The cap closes the top of a robot's lifting column and carries its camera head. Below it is an extruded column, 94 mm square, with M5 threads at ±39 mm from the axis. On top sits the head's flange, 124 mm square with R10 corners and 4 mm thick, held by M5 x 16 screws from above on a 106 mm square. Under that flange hang four M4 screw heads, 4 mm deep on a 56 mm circle, and in the middle a plug 19 mm across, whose coiled lead comes up out of the column. The head weighs about 7 kg; its drive twists with 5 N m, and hard stops rock it with about 4 N m. The room is splashed at times. Yearly need: 100.

Two bolt patterns meet here, one for the column and one for the head, and both are worked from above. I mill the cap from 6061 plate on both sides; a hundred a year doesn't pay for a casting tool.

The column's screws go in first, so their heads are sunk 6 mm and the head's flange lies flat over them. The head's screws reach 12 mm into the cap. Threads 14 mm deep, with their drill run-out, need 16.4 mm, so the plate is 21 mm thick and these holes don't break through.

A round pocket, 72 mm across and 12 deep, clears the hanging screw heads, which reach 31.5 mm from the axis. It leaves a 9 mm floor with a 30 mm hole, through which the 19 mm plug is drawn up. The outline repeats the flange's 124 mm and R10, so the joint has no ledge for water. The lower edge has a 2 mm chamfer.

The part in CadQuery (millimetres):

```python
"""Column cap."""

import cadquery as cq

PITCH = {1.6: 0.35, 3: 0.5, 4: 0.7, 5: 0.8, 6: 1, 6.35: 1.27, 8: 1.25, 16: 1.5, 22: 1}
CORE = {3: 2.5, 4: 3.3, 5: 4.2, 6: 5, 8: 6.8, 16: 14.5}
CLEAR = {1.6: 1.8, 3: 3.4, 4: 4.5, 5: 5.5, 6: 6.6, 8: 9}
SINK = {1.6: 3.4, 4: 7.5, 5: 9}
SINK_DEPTH = 6
INNER_PORT = 39
CAP_W = 124
CAP_T = 21
CAP_R = 10
CAP_POCKET = (72, 12)
CAP_HOLE = 30
HEAD_BOLT = 53
CAP_CHAMFER, CAP_THREAD = 2, 14


def corners(x, y):
    return [(-x, -y), (x, -y), (x, y), (-x, y)]


def tapped(plane, d, depth, at):
    """Blind threads under a plane, drilled three pitches deeper."""
    return plane.pushPoints(at).cboreHole(CORE[d], d, depth, depth + 3 * PITCH[d])


cap = (
    cq.Workplane("XY")
    .box(CAP_W, CAP_W, CAP_T, centered=(True, True, False))
    .edges("|Z")
    .fillet(CAP_R)
    .faces("<Z")
    .edges()
    .chamfer(CAP_CHAMFER)
    .faces(">Z")
    .workplane(origin=(0, 0, CAP_T))
    .cboreHole(CAP_HOLE, *CAP_POCKET)
    .faces(">Z")
    .workplane(origin=(0, 0, CAP_T))
    .pushPoints(corners(INNER_PORT, INNER_PORT))
    .cboreHole(CLEAR[5], SINK[5], SINK_DEPTH)
)
cap = tapped(
    cap.faces(">Z").workplane(origin=(0, 0, CAP_T)),
    5,
    CAP_THREAD,
    corners(HEAD_BOLT, HEAD_BOLT),
)

result = cap
```
